Stacked 210 mm long, these sheets are both the magnetic core and the outer frame of an air-cooled spindle motor. Centre of the bore is the datum.
- Rotor 160 mm across, with a 0.5 mm gap.
- Winding: three phases, four poles, 36 coil sides, each of 100 wires of 1.0 mm behind 0.3 mm paper, fed in from the bore.
- Brackets: 260 mm across flats 152 mm wide, edges rounded 15 mm. They repeat whatever air openings are chosen here.
- Four M10 tie bolts on a 262 mm circle, on the diagonals.
- Two dovetailed bars, flush with the top and bottom flats: 6 mm thick, 45 mm wide at the foot for 2.5 mm, then bevelled at 60 degrees.
- Cooling air flows lengthwise, apart from the winding.
- 1.26 million a year.

One stamped sheet does the work of core, frame and cooler, so heat crosses no joint on its way to the air. The steel is 0.5 mm thick, to limit eddy currents.

The bore is 161 mm. Each slot widens from 7 to 10.4 mm over 20 mm of depth, which leaves parallel teeth about 7.5 mm wide. The 100 wires fill 79 mm² of some 170. A 3 mm mouth lets them in a few at a time.

The square's corners hold metal that the field hardly needs, so the air goes there: eight ducts, two to a corner. At least 17 mm of steel remains between slots and ducts to carry the flux. Three fins, 12 mm high, stand on each duct's inner side and more than double its surface. The outer wall is about 6 mm. A 20 mm rib between the ducts of a corner takes the 11 mm hole for the tie bolt. The dovetail notches have 0.1 mm of play on each side, so the bars slide in.

The part in build123d (millimetres):

```python
"""Stator lamination."""

import math
from build123d import *

BODY = 260  # across flats
BODY_FLAT = 152  # width of each flat
BODY_EDGE_R = 15
SHEET = 0.5
ROTOR_D = 160
AIR_GAP = 0.5
STATOR_BORE = ROTOR_D + 2 * AIR_GAP
SLOTS = 36
SLOT_MOUTH = 3
SLOT_NECK_R, SLOT_TOP_R, SLOT_FLOOR_R = 81.5, 83, 103
SLOT_TOP, SLOT_FLOOR, SLOT_CORNER = 7, 10.4, 3
DUCT_R = 122  # inner side of the eight air ducts
DUCT_WALL = 6
DUCT_FROM = 45  # from the middle of a flat
DUCT_RIB = 20  # between the two ducts of a corner
DUCT_CORNER = 4
DUCT_FINS, FIN_ROOT, FIN_TIP, FIN_HIGH = 3, 3.5, 2, 12
KEY_WIDTH, KEY_THICK, KEY_LAND, KEY_ANGLE, KEY_PLAY = 45, 6, 2.5, 60, 0.1  # dovetailed into the top and the bottom of the stack
TIE_CIRCLE = 262
TIE_HOLE = 11


def polar(radius, degrees):
    return radius * math.cos(math.radians(degrees)), radius * math.sin(math.radians(degrees))


def corners(circle):
    """Four places on a bolt circle, on the diagonals."""
    return [polar(circle / 2, 45 + 90 * k) for k in range(4)]


def profile(points):
    """A flat outline through points (x, y) or (x, y, corner radius)."""
    with BuildSketch() as sketch:
        Polygon(*[p[:2] for p in points], align=None)
        for x, y, *radius in points:
            if radius:
                fillet(sketch.vertices().sort_by_distance((x, y, 0))[0], radius[0])
    return sketch.sketch


def body_points(inset=0):
    a, b, r = BODY / 2 - inset, BODY_FLAT / 2 - inset * math.tan(math.pi / 8), BODY_EDGE_R - inset
    return [(a, b, r), (b, a, r), (-b, a, r), (-a, b, r), (-a, -b, r), (-b, -a, r), (b, -a, r), (a, -b, r)]


def duct_points():
    """The outlines of the eight air ducts."""
    b, a = body_points(DUCT_WALL)[1][:2]
    rib, along = DUCT_RIB / math.sqrt(2), math.sqrt(2 * DUCT_R**2 - DUCT_RIB**2 / 2)
    one = [(DUCT_FROM, math.sqrt(DUCT_R**2 - DUCT_FROM**2)), ((along - rib) / 2, (along + rib) / 2), ((a + b - rib) / 2, (a + b + rib) / 2), (b, a), (DUCT_FROM, a)]
    pair = [one, [(y, x) for x, y in reversed(one)]]
    return [[(x * c - y * s, x * s + y * c, DUCT_CORNER) for x, y in duct] for c, s in ((1, 0), (0, 1), (-1, 0), (0, -1)) for duct in pair]


def finned(duct):
    """A duct's outline with the fins that stand on its inner side."""
    k = min(range(len(duct)), key=lambda k: math.hypot(*duct[k - 1][:2]) + math.hypot(*duct[k][:2]))
    start, side = Vector(duct[k - 1][:2]), Vector(duct[k][:2]) - Vector(duct[k - 1][:2])
    along, out = side.normalized(), side.normalized().rotate(Axis.Z, 90)
    fin = [(-FIN_ROOT / 2, 0), (-FIN_TIP / 2, FIN_HIGH), (FIN_TIP / 2, FIN_HIGH), (FIN_ROOT / 2, 0)]
    fins = [start + side * (n + 1) / (DUCT_FINS + 1) + along * u + out * v for n in range(DUCT_FINS) for u, v in fin]
    return [*duct[:k], *[(p.X, p.Y) for p in fins], *duct[k:]]


def key_points(play=0):
    """A key bar's dovetail under y = 0, or with play its notch."""
    bevel, foot = KEY_THICK - KEY_LAND, KEY_WIDTH / 2 + play
    half = [(foot - bevel / math.tan(math.radians(KEY_ANGLE)), 0), (foot, -bevel), (foot, -KEY_THICK)]
    return half + [(-x, y) for x, y in reversed(half)]


def stator_points():
    """The body's outline, notched for the two key bars."""
    body, notch = body_points(), [(x, y + BODY / 2) for x, y in key_points(KEY_PLAY)]
    return [*body[:2], *notch, *body[2:6], *[(-x, -y) for x, y in notch], *body[6:]]


def slot_points(inset=0):
    """A stator slot along x, behind its mouth."""
    top, floor = SLOT_TOP / 2 - inset, SLOT_FLOOR / 2 - inset
    half = [(SLOT_NECK_R + inset, SLOT_MOUTH / 2), (SLOT_TOP_R + inset, top), (SLOT_FLOOR_R - inset, floor, SLOT_CORNER - inset)]
    return [(x, -y, *r) for x, y, *r in half] + half[::-1]


def open_slot_points():
    return [(STATOR_BORE / 2 - 1, -SLOT_MOUTH / 2), *slot_points(), (STATOR_BORE / 2 - 1, SLOT_MOUTH / 2)]


with BuildPart() as sheet:
    with BuildSketch():
        add(profile(stator_points()))
        Circle(STATOR_BORE / 2, mode=Mode.SUBTRACT)
        with PolarLocations(0, SLOTS, 180 / SLOTS):
            add(profile(open_slot_points()), mode=Mode.SUBTRACT)
        add([profile(finned(duct)) for duct in duct_points()], mode=Mode.SUBTRACT)
        with Locations(*corners(TIE_CIRCLE)):
            Circle(TIE_HOLE / 2, mode=Mode.SUBTRACT)
    extrude(amount=SHEET)

result = sheet.part
```
